- A safety scanner hangs at a corner of a mobile robot. This part takes low knocks there and leads them into the chassis.
- Datum: robot's middle, x forward, y left, heights from the floor.
- Scanner: round, radius 46, axis at (390, 235), underside at 158. It must not be touched.
- Chassis: underside at 156, with M8 threads at (358, 155) and (358, 180).
- A castor's plate ends at x = 344. An end cover begins at x = 372 and reaches out to y = 183.
- Load: 1 kN pushed level against the front edge.
- Indoor use. Two per robot, the second turned by 180 degrees: 200 a year.

A flat plate under the scanner is enough, because the knock comes level and the plate is stiff in its own plane. It is laser-cut from 5 mm S355 and needs no bend.

The nose is rounded to 50 about the scanner's axis, so it stands 4 beyond the housing. Its top lies against the chassis at 156, which leaves 2 under the scanner.

The root must pass between castor plate and end cover. It runs from x = 346 to 370, so it is 24 wide with 2 clear on both sides. This is the weak place. A push of 1 kN at the front acts 55 from the nearer screw and gives 55 N m. Across the section with its 9 mm hole that is about 120 MPa, a third of the yield strength. Mild steel would hold too, but with less in hand for a harder blow.

The model, in build123d:

```python
"""Scanner guard. It stands 4 beyond the scanner and doesn't touch it, so that a low blow goes into the chassis.
x and y are the robot's; z = 0 is the guard's underside, 151 above the floor."""

import math
from collections import namedtuple
from build123d import *

PITCH = {2: 0.4, 3: 0.5, 4: 0.7, 5: 0.8, 6: 1, 8: 1.25, 10: 1.5}
CLEAR = {2: 2.4, 3: 3.4, 4: 4.5, 5: 5.5, 6: 6.6, 8: 9, 10: 11}
SCANNER_X = 390
SCANNER_Y = 235
GUARD_R = 50
GUARD_T = 5
GUARD_ROOT = (346, 370, 142)
GUARD_SCREWS = [(358, 155), (358, 180)]
Z = Vector(0, 0, 1)
Bore = namedtuple("Bore", "at along d depth kind blind head", defaults=("drill", False, None))


def run_out(d):
    """How far the core hole of a blind thread goes past it."""
    return 2 * PITCH[d]


def drill(bores):
    """Cuts the bores out of the piece that is being built."""
    cutters = []
    for b in bores:
        mouth = Plane(b.at, z_dir=b.along)
        cutters.append(Solid.make_cylinder(b.d / 2, b.depth, mouth))
        if b.kind == "tap" and b.blind:
            cutters.append(Solid.make_cylinder((b.d - PITCH[b.d]) / 2, run_out(b.d), mouth.offset(b.depth)))
        if isinstance(b.head, tuple):
            cutters.append(Solid.make_cylinder(b.head[0] / 2, b.head[1], mouth))
        elif b.head:
            cutters.append(Solid.make_cone(b.head / 2, b.d / 4, b.head / 2 - b.d / 4, mouth))
    if cutters:
        add(cutters, mode=Mode.SUBTRACT)


def outline(points, plane=Plane.XY, inset=0):
    """A sketch through corners (u, v) or (u, v, radius); an inset needs them counter-clockwise."""
    bends = []
    for k, p in enumerate(points):
        here = Vector(*p[:2])
        a, b = (here - Vector(*points[k - 1][:2])).normalized(), (Vector(*points[(k + 1) % len(points)][:2]) - here).normalized()
        left = math.copysign(1, a.cross(b).Z)
        here += (Z.cross(a) + Z.cross(b)) * (inset / (1 + a.dot(b)))
        r = p[2] - left * inset if len(p) > 2 else 0
        reach = r * abs(a.cross(b).Z) / (1 + a.dot(b))
        bends.append((here - a * reach, here + b * reach, -left * r))
    with BuildSketch(plane) as sketch:
        with BuildLine():
            for k, (start, end, r) in enumerate(bends):
                if (start - bends[k - 1][1]).length > 1e-6:
                    Line(bends[k - 1][1], start)
                if r:
                    RadiusArc(start, end, r)
        make_face()
    return sketch.sketch


def through(spots, d, t, kind="drill", head=None):
    """Bores down through a plate that lies on z = 0."""
    return [Bore(Vector(x, y, t), -Z, d, t, kind, False, head) for x, y in spots]


back, front, root = GUARD_ROOT
x, low, high = SCANNER_X + GUARD_R, SCANNER_Y - GUARD_R, SCANNER_Y + GUARD_R
with BuildPart() as piece:
    extrude(outline([(back, root, 5), (front, root, 5), (front, low), (x, low, GUARD_R), (x, high, GUARD_R), (back, high, SCANNER_X - back)]), GUARD_T, dir=Z)
    drill(through(GUARD_SCREWS, CLEAR[8], GUARD_T))

result = piece.part
```
